Holds a 25 mm gearmotor against the inner face of a robot's side beam.

- Datum: motor axis, on the motor's face; x along the beam, y up.
- Motor: a 7 mm bush stands 2.5 mm proud of the face, with M3 threads at x = ±8.5, 6 mm deep. The shaft is 25 mm long, and its flat covers the last 14 mm.
- Beam: 8 mm thick and flat, with 4.2 mm holes at (0, 16) and (-16, 0) open to screws from outside. The shaft passes through it, and a hub sits on the flat directly beyond.
- A bearing in the beam centres the shaft, so the bracket must allow small shifts before it is locked.
- Torque: 0.5 N m at stall, in both directions.
- Classroom use, taken apart many times. 4,000 a year.

Thickness decides this part. It must exceed the 2.5 mm bush, and with the 8 mm beam it should end where the shaft's flat begins, at 11 mm. That gives 3 mm, so a flat plate does the job: 6061-T6, laser-cut, then drilled and tapped.

The motor's M3 screws are countersunk, because the beam lies flat on that face. M4 threads at (0, 16) and (-16, 0) take the beam's screws. They are 22.6 mm apart, so stall torque puts 0.5 / 0.0226 = 22 N on each. A 3 mm plate gives about four turns of thread, which limits tightening to 1.5 N m. The screws' play in the beam's 4.2 mm holes lets the shaft find its bearing.

The outline is three overlapping lobes of 12 mm radius, the middle one on the gearbox, with a head that reaches up to the top screw. It is symmetric and has a third thread at (16, 0).

CAD program (FreeCAD, mm):

```python
"""Motor bracket."""

import math
import FreeCAD as App
import Part
from FreeCAD import Vector

GRID = 8
GRID_HOLE = 4.2
M4 = 4
BEAM_PITCH = 2 * GRID
BUSH_D = 7
FACE_HOLES = 17
BRACKET_T, LOBE_R = 3, 12  # the plate leaves its M4 screws four turns of thread: they are tightened to 1.5 N m at most
BRACKET_TOP, BRACKET_R = 24, 4
BRACKET_SHOULDER = 12
BRACKET_BORE, M3_CLEAR, M3_SINK = BUSH_D + 0.1, 3.4, 6.8
BRACKET_TAPS = [(0, BEAM_PITCH), (-BEAM_PITCH, 0), (BEAM_PITCH, 0)]
BRACKET_SPARES = [(s * GRID, BRACKET_TOP - BRACKET_R) for s in (-1, 1)]
BRACKET_SEATS = [(s * (GRID + FACE_HOLES / 2 * math.cos(math.pi / 3)), -FACE_HOLES / 2 * math.sin(math.pi / 3)) for s in (-1, 1)]


def bracket_outline():
    """Three lobes side by side, the middle one for the motor, and a head that reaches up the side beam."""
    half = GRID + LOBE_R
    head = Part.makePolygon([Vector(x, y, 0) for x, y in (
        (half, 0), (half, BRACKET_SHOULDER), (LOBE_R, BRACKET_SHOULDER + BRACKET_R), (LOBE_R, BRACKET_TOP),
        (-LOBE_R, BRACKET_TOP), (-LOBE_R, BRACKET_SHOULDER + BRACKET_R), (-half, BRACKET_SHOULDER), (-half, 0))])
    # neighbouring lobes meet halfway between their centres
    notch_y = -math.sqrt(LOBE_R ** 2 - (GRID / 2) ** 2)
    ends = [Vector(-half, 0, 0), Vector(-GRID / 2, notch_y, 0), Vector(GRID / 2, notch_y, 0), Vector(half, 0, 0)]
    lobes = [Part.Arc(ends[i], Vector(x, -LOBE_R, 0), ends[i + 1]).toShape() for i, x in enumerate((-GRID, 0, GRID))]
    return Part.Face(Part.Wire(head.Edges + lobes))


def hole(x, y, radius):
    """Cutter for a hole through the plate."""
    return Part.makeCylinder(radius, BRACKET_T + 2, Vector(x, y, -1))


bracket = bracket_outline().extrude(Vector(0, 0, BRACKET_T))

# upright edges: the corners of the head, then the notches between the lobes
corners = [e for e in bracket.Edges if abs(e.CenterOfMass.z - BRACKET_T / 2) < 0.01 and e.CenterOfMass.y > 1]
bracket = bracket.makeFillet(BRACKET_R - 0.5, corners)
notches = [e for e in bracket.Edges if abs(e.CenterOfMass.z - BRACKET_T / 2) < 0.01
           and abs(abs(e.CenterOfMass.x) - GRID / 2) < 0.1 and e.CenterOfMass.y < -1]
bracket = bracket.makeFillet(BRACKET_T / 2, notches)

holes = [hole(0, 0, BRACKET_BORE / 2)]
holes += [hole(x, y, M4 / 2) for x, y in BRACKET_TAPS]
holes += [hole(x, y, GRID_HOLE / 2) for x, y in BRACKET_SPARES]
holes += [hole(x, y, M3_CLEAR / 2) for x, y in BRACKET_SEATS]
holes += [hole(x, 0, M3_CLEAR / 2) for x in (-FACE_HOLES / 2, FACE_HOLES / 2)]
bracket = bracket.cut(holes)

# 90 degree countersinks: each cone is as deep as its radius
for x in (-FACE_HOLES / 2, FACE_HOLES / 2):
    bracket = bracket.cut(Part.makeCone(0, M3_SINK / 2, M3_SINK / 2, Vector(x, 0, BRACKET_T - M3_SINK / 2)))

result = bracket
Part.show(result)
```
